Please design the leg that joins one side of a mining boom to its foot pivot. Datum: the pivot's axis, with y forward along the boom and z square to it.

A turned eye of 150 mm diameter sits on the axis and is welded in. The boom's top plate has its underside at z = 365 and starts at y = −130. The bottom plate's upper face is at z = 5, from y = 680 on. The boom's side plate takes over at y = 780.

Further in, at y = 540 and z = 185, another pivot pin is fitted from outside, through this leg; its flange is 124 mm across. The boom swings from −20 to +75 degrees over a fixed cross-tube whose top lies 170 mm under the axis and reaches 60 mm forward of it.

The lift ram loads the eye with 350 kN, of which up to 235 kN acts across the boom. Two legs a machine, 12 a year.

This leg is a cantilever. Between the eye and the bottom plate it stands alone, and the 235 kN across the boom bends it with 235 × 0.68 = 160 kNm. In 50 mm plate, 360 mm deep, that gives 148 MPa against a yield of 335, without counting the top plate. At 25 mm it would be 296, too near yield for a load that comes with every cut.

I cut it from S355 in one piece. The outline is drawn tight round the eye at 125 mm radius, which leaves 49 mm of metal beside the hole and clears the cross-tube by about 35 mm with the boom lowest. From eye to boom the depth never falls below 360 mm.

The eye's hole is 152 mm. The eye lies on the lower edge and the weld fills the gap.

A 140 mm hole lets the inner pin pass with 8 mm round its flange. It sits near mid-depth, where bending stress is low.

CAD program (OpenSCAD, mm):

```openscad
// Boom leg.

$fn = 180;

BOSS_RIM = 68;
RAM_PIN = 60;
EYE_OD = 150;
BOSS_GAP = 2;
BOOM_TAIL = -130;
BOOM_KNEE = 780;
BOOM_CHIN = 680;
BOOM_LOW = 5;
BOOM_HIGH = 365;
LEG_T = 50;
BOOM_MID = (BOOM_LOW + BOOM_HIGH) / 2;
TELESCOPE_FOOT = 540;
eps = 0.01;

module hole(d, at) {
    translate([at[0], at[1], -eps])
        cylinder(d = d, h = LEG_T + 2 * eps);
}

// Takes a round piece of that diameter, which lies on its lower edge.
module weld_hole(d, at, gap = BOSS_GAP) {
    hole(d + gap, at + [0, gap / 2]);
}

module outline() {
    hull() {
        circle(r = EYE_OD / 2 + 50);
        polygon([
            [BOOM_CHIN - 20, BOOM_LOW],
            [BOOM_CHIN - 20, BOOM_HIGH],
            [BOOM_TAIL + 10, BOOM_HIGH]
        ]);
    }
    translate([0, BOOM_LOW])
        square([BOOM_KNEE, BOOM_HIGH - BOOM_LOW]);
}

// From the pivot's axis, X runs forward along the boom and Y square to it: the brief's y and z. The inner pin goes in through the upper hole.
module boom_leg() {
    difference() {
        linear_extrude(height = LEG_T)
            outline();
        weld_hole(EYE_OD, [0, 0]);
        hole(RAM_PIN + BOSS_RIM + 12, [TELESCOPE_FOOT, BOOM_MID]);
    }
}

boom_leg();
```
